Carton tops bulge, sag and tilt. This soft cup, one of 45 on a vacuum gripper, has to find the surface, seal on it and pull.

- Fitting, measured down from its shoulder face, 12.7 mm across: a stub 9.5 mm across and 7 mm long, then a barb of 11 mm that tapers to 8.8 mm over 1.8 mm.
- The cup is pushed on and pulled off by hand, with no clamp.
- Next cup: 50.4 mm away, centre to centre. They must not touch.
- Free length: at most 60 mm below the shoulder.
- Stroke: at least 15 mm, springing back when released.
- Holding force: at least 13.3 N at -30 kPa.
- It rubs on dusty cardboard all day.
- 45,000 a year.

Cardboard wears rubber fast, so the cup is polyurethane, soft at 60 Shore A. Two folds at 14.5 mm pitch above a flared lip, with walls of about 1 mm, give 18 mm of stroke within a free height of 43 mm.

The diameter of 43.2 mm leaves 7.2 mm to the next cup. For the force I first count the vacuum within the waists, 23.3 mm across inside: 426 mm² x 0.03 MPa = 12.8 N. The walls pull the other 0.5 N of the 13.3 N. The lip can pass that on, as it seals 41.2 mm across and lets go only at 1333 mm² x 0.03 MPa = 40 N on a tight surface.

The neck is much thicker, 3.4 mm or more. Its 9.2 mm bore grips the 9.5 mm stub, and its 7 mm length fits between shoulder and barb.

It is injection moulded. Two mould halves form the folds outside, and air blows the cup off its core, for which the waists stretch almost twofold. The lip's sealing face has no parting line.

CAD program (build123d, mm):

```python
"""Suction cup."""

from build123d import *

CUP_D, CUP_H, CUP_WALL, LIP_T = 43.2, 43, 1, 0.6  # polyurethane of 60 Shore A
WAIST_D, WAIST_Z, FOLD_PITCH, RIM_Z, RIM_H = 23, 7, 14.5, 11.6, 3.8
NECK_D, NECK_TOP_D, NECK_Z, NECK_BORE, NECK_L = 17.4, 16, 37, 9.2, 7


def cup_form(inside):
    """The bellows' outside, or the room in it, with the lip at z = 0."""
    wall = CUP_WALL * inside
    rim, waist = CUP_D / 2 - wall, WAIST_D / 2 - 2 * wall
    folds = [point for k in (0, FOLD_PITCH) for point in
             ((waist, WAIST_Z + k), (rim, RIM_Z + 0.6 * wall + k), (rim, RIM_Z + RIM_H - 0.6 * wall + k))]
    if inside:
        points = [(rim, 0), *folds, (NECK_D / 2 - wall / 2, CUP_H - NECK_L), (NECK_BORE / 2, CUP_H - NECK_L), (NECK_BORE / 2, CUP_H)]
    else:
        points = [(rim, 0), (rim, LIP_T), *folds, (NECK_D / 2, NECK_Z), (NECK_TOP_D / 2, CUP_H)]
    with BuildPart() as form:
        with BuildSketch(Plane.XZ) as section:
            Polygon((0, 0), *points, (0, CUP_H), align=None)
            fillet(section.vertices().filter_by(lambda v: v.Y > 1 and NECK_TOP_D / 2 < v.X < rim - 1), 1 + wall)
            fillet(section.vertices().filter_by(lambda v: v.Y > 1 and v.X > rim - 1), 1.6 - wall)
        revolve(axis=Axis.Z)
    return form.part


with BuildPart() as cup:
    add(cup_form(False))
    add(cup_form(True), mode=Mode.SUBTRACT)

result = cup.part
```
